- This part closes the left side of a toaster's case and joins its four other panels.
- Datum: x from the case's centreline, y from its front edge, z from the counter.
- The panels' outer faces follow this outline (y, z): 26,22; 0,48; 47,194; 98,223; 264,223; 282,205; 282,40; 264,22.
- The panels are 0.8 mm thick and end 93.5 from the centreline. They need support under their edges.
- M4 screws, 88.5 from the centreline: one in the middle of the lower front bevel, two below at y 75 and 215, two behind at z 60 and 175. Each turns in a square M4 weld nut, 7 mm wide and 3.5 mm high, which is welded to the inner face of this part behind its hole. The top panel is never removed.
- Room: up to 120 from the centreline.
- Load: half the toaster's weight, 26 N, when it is lifted by its sides.
- In view, warm, wiped daily with a wet cloth.
- 3,000 a year.

An eight-cornered side can be folded, but then eight corners have to be welded and ground on every piece. At 3,000 a year a draw tool replaces that labour and leaves no seams to hold dirt. The sheet is 0.8 mm stainless 304, which draws well and stands wet wiping.

The piece is a pan 23 mm deep, with its outer face 107.5 mm from the centreline. An 11 mm bevel runs round the face, and the outside corners have a 3.5 mm radius, so that the metal flows and no edge is sharp.

A drawn rim cannot step inward. The whole rim therefore lies 0.8 mm inside the case's outline, and the panels lie on top of it. It reaches 9 mm under their edges, enough for the screws and for welding the top panel.

The five 4.5 mm holes are pierced after drawing, which would otherwise pull them out of place.

The part in CadQuery (millimetres):

```python
"""Left side."""

from math import cos, radians, sin, tan
import cadquery as cq

T = 0.8
M4_CLEAR = 4.5
WIDTH = 215
HEIGHT = 223
FOOT_H = 22
CHIN = 26
FRONT_L = 153
LEAN = 18
SLOPE = 30
DEPTH = 282
REAR_BEVEL = 18
UP_FRONT = cq.Vector(sin(radians(LEAN)), cos(radians(LEAN)))
TOE, NOSE = cq.Vector(CHIN, FOOT_H), cq.Vector(0, FOOT_H + CHIN)
BROW = NOSE + UP_FRONT * FRONT_L
CROWN = cq.Vector(BROW.x + (HEIGHT - BROW.y) / tan(radians(SLOPE)), HEIGHT)
NAPE, SHOULDER = cq.Vector(DEPTH - REAR_BEVEL, HEIGHT), cq.Vector(DEPTH, HEIGHT - REAR_BEVEL)
HIP, HEEL = cq.Vector(DEPTH, FOOT_H + REAR_BEVEL), cq.Vector(DEPTH - REAR_BEVEL, FOOT_H)
SIDE_BEVEL, SIDE_R, SCREW_X = 11, 3.5, 88.5
RIM_X = 84.5  # a drawn rim can't step inward, so it lies under the panels and not flush with them
BASE_SCREW_YS = (75, 215)
REAR_SCREW_ZS = (60, 175)
# each screw's place and its direction into the case
RIM_SCREWS = [((SCREW_X, CHIN / 2, FOOT_H + CHIN / 2), (0, 1, 1)),
              *[((SCREW_X, y, FOOT_H), (0, 0, 1)) for y in BASE_SCREW_YS],
              *[((SCREW_X, DEPTH, z), (0, -1, 0)) for z in REAR_SCREW_ZS]]


def side_form(depth):
    """The solid that lies depth inside the right side's outer skin."""
    core = (
        cq.Workplane("YZ")
        .polyline([HEEL, HIP, SHOULDER, NAPE, CROWN, BROW, NOSE, TOE])
        .close()
        .offset2D(-(T + SIDE_R), "intersection")
        .extrude(WIDTH / 2 - SIDE_R)
        .faces(">X")
        .edges()
        .chamfer(SIDE_BEVEL - SIDE_R * (2 - 2**0.5))
    )
    skin = core.solids().shell(SIDE_R - depth).solids().val().outerShell()
    return cq.Workplane(obj=cq.Solid.makeSolid(skin))


def make_right_side():
    outward = cq.Workplane("YZ", origin=(RIM_X, 0, 0)).rect(2 * DEPTH, 2 * HEIGHT).extrude(WIDTH)
    side = side_form(0).cut(side_form(T)).intersect(outward)
    for place, inward in RIM_SCREWS:
        plane = cq.Plane(origin=place, xDir=(1, 0, 0), normal=inward)
        side = side.cut(cq.Workplane(plane).circle(M4_CLEAR / 2).extrude(3 * T))
    return side


result = make_right_side().mirror("YZ")
```
